- The grip that a cook's hand closes round to lift a hot steel door.
- It sits on a plain 16 mm steel rod, held between two brackets whose facing sides are 155 mm apart. It can be slid on before the rod is bolted in.
- The rod's axis is 70 mm above the door's curved surface; fingers must pass between.
- One door is at about 135 °C and is opened bare-handed. The other reaches 300 °C and is opened with gloves.
- Pull: up to 120 N.
- It must not spin or rattle on the rod. Outdoors, rain and grease.
- Two per cooker, 600 a year.

The hand must be held off a hot rod with as little metal path as possible. An open coil of 4 mm stainless 304 wire does that: it conducts poorly for a metal, needs no paint under the hand and lets air through.

The coil is wound as a barrel. One and a half turns at each end have a 15.6 mm bore for the 16 mm rod, and are the only contact. Wound from this wire, the bore comes out true to about 0.2 mm either way, so with a press of only 0.08 mm some coils would be up to 0.12 mm loose, and would spin and rattle. From 15.6 mm the end turns spring open by 0.2 to 0.6 mm to grip the rod, and are twisted open to slide on. The wire then widens over another one and a half turns to a belly 42 mm across, leaving 9 mm of air round the rod. The belly's nine turns at 10 mm pitch give 90 mm for the palm, and 49 mm remains for fingers above the door.

The coil is 154 mm long, so it drops between the brackets. The belly will flex toward the rod under a full pull. How much air is left then, and how warm the wire gets, must be tested.

The part in CadQuery (millimetres):

```python
"""Handle coil."""

from math import cos, radians, sin
import cadquery as cq

HANDLE_D = 16
HANDLE_COIL = (HANDLE_D - 0.4, 42, 4, 10)  # bore of the end turns, which spring open to grip the rod, outside of the belly, wire, pitch
COIL_HALVES, COIL_END, COIL_TAPER = 30, 3, 3  # half turns in all, on the rod and in each cone


def polar(radius, angle):
    """y and x of a point round the rod's axis, which is z here."""
    return radius * sin(radians(angle)), radius * cos(radians(angle))


def coil_radii(bore, belly, wire):
    """Where the wire crosses the xz plane, half turn by half turn."""
    end, middle = (bore + wire) / 2, (belly - wire) / 2
    return [end + (middle - end) * min(max(min(i, COIL_HALVES - i) - COIL_END, 0) / COIL_TAPER, 1) for i in range(COIL_HALVES + 1)]


def barrel_coil(bore, belly, wire, pitch):
    """Only its end turns touch the rod, to slow the heat on its way to the belly."""
    radii, points = coil_radii(bore, belly, wire), []
    for step in range(6 * COIL_HALVES + 1):
        i = min(step // 6, COIL_HALVES - 1)
        y, x = polar((radii[i] + radii[i + 1]) / 2, 30 * step)
        points.append((x + (-1) ** i * (radii[i] - radii[i + 1]) / 2, y, wire / 2 + pitch * step / 12))
    path = cq.Workplane("XY").spline(points)
    start = cq.Plane(origin=points[0], normal=path.val().tangentAt(0))
    return cq.Workplane(start).circle(wire / 2).sweep(path, isFrenet=True)


result = barrel_coil(*HANDLE_COIL)
```
